The transistors of a motor drive board give off 10 W in a crowded robot joint. This part takes that heat down to a metal carrier, with no more than 20 K of rise along itself. Heights are from the carrier's rear face, distances from the joint's axis.
- Carrier: 92 across; two M3 threads, 6 deep, on an 86.6 circle, 23° to each side of the transistors' direction.
- Brake on the carrier: 80 across, 19 high.
- Sensor board: 76 across, from 26 to 27.6 on shims 1 thick. The shims are picked from 0.1 to 1.9 at assembly, so this board and the drive board over it can lie up to 0.9 higher or lower.
- Drive board: underside at 33.6. The hot patch is 13 × 22, centred 19.5 out, under a soft pad 2.5 thick.
- A wire guide 18 across stands on the axis. Board pillars, 6.4 across, stand 32.5 out at 60° to each side. Motor leads rise 53 out.
- 400 a year.

The only way down is outside the brake and the sensor board, so the part is a hook: a leg on the carrier's rim and a shelf reaching in between the boards.

The shelf is 44 wide and 2.3 thick, from 28.8 to 31.1. That leaves 1.2 over the sensor board and 2.5 for the pad, with the boards at their middle height. On the thickest shims the sensor board's top comes to 28.5, and the shelf clears it by 0.3; a shelf 3 thick would start at 28.1, 0.4 too low. The gap for the pad runs from 1.6 to 3.4, so the pad is picked at assembly, from 2 to 4 thick in steps of 0.5, to be about 0.5 thicker than the gap. The gap is measured from the tops of the drive board's pillars, before that board goes on. The shelf ends 11 from the axis, 2 clear of the wire guide. The leg is hollowed to 40.7 radius round the brake and 38.7 round the sensor board, 0.7 clear of each. At mid-width it is 5.3 thick at the foot.

In 6061 the shelf drops 10 × 0.019 / (167 × 0.000101) = 11 K, and the leg, with about 306 mm² at its foot, some 5 K: 16 in all, under the 20 allowed. Two M3 screws go down through the leg, in counterbores 6.1 deep that keep their heads clear of the drive board. It is milled from a sawn block.

The model, in CadQuery:

```python
"""Heat bridge. Stands in thermal paste on the carrier, and reaches in under the drive board's transistors: their 10 W go down through it into the carrier."""

import math
import cadquery as cq

CLEAR = {3: 3.4, 4: 4.5, 5: 5.5, 6: 6.6, 8: 9}
HEAD = {3: 5.5, 4: 7, 5: 8.5, 6: 10, 8: 13}
SHIM_T = 1
PCB_T = 1.6
READER_D = 76
STANDOFF_L = 6
READER_LIFT, DRIVE_LIFT = SHIM_T + STANDOFF_L, STANDOFF_L
HEAT_SPAN, HEAT_W, HEAT_SHELF, HEAT_PLAY, HEAT_SCREWS = (11, 46), 44, 2.3, 0.7, (3, 86.6, 23, 30)  # screws: thread, pitch circle, degrees to each side, length
HEAT_PAD = (13, 22, 2.5)
MOTOR_AT = 0
BRAKE_D, BRAKE_L = 80, 19


def polar(r, angle):
    return r * math.cos(math.radians(angle)), r * math.sin(math.radians(angle))


def sunk(m):
    """The counterbore that hides a cap screw's head."""
    return HEAD[m] + 0.5, m + 0.5


def heat_screw_places():
    return [polar(HEAT_SCREWS[1] / 2, MOTOR_AT + side * HEAT_SCREWS[2]) for side in (1, -1)]


HEAT_H = BRAKE_L + READER_LIFT + PCB_T + DRIVE_LIFT - HEAT_PAD[2]
HEAT_GRIP = HEAT_SCREWS[3] - 5


def heat_bridge_steps():
    """(radius, height) of the room for the brake, and for the sensor board on its thickest shims."""
    return [(BRAKE_D / 2 + HEAT_PLAY, BRAKE_L + 1), (READER_D / 2 + HEAT_PLAY, HEAT_H - HEAT_SHELF)]


bridge = cq.Workplane("XY", origin=(HEAT_SPAN[0], 0, 0)).box(
    HEAT_SPAN[1] - HEAT_SPAN[0], HEAT_W, HEAT_H, centered=(False, True, False)
)
for r, height in heat_bridge_steps():
    bridge = bridge.cut(cq.Workplane("XY").circle(r).extrude(height))

# carrier screws
bridge = (
    bridge.faces(">Z")
    .workplane(origin=(0, 0, HEAT_H))
    .pushPoints(heat_screw_places())
    .cboreHole(CLEAR[3], sunk(3)[0], HEAT_H - HEAT_GRIP)
)

result = bridge
```
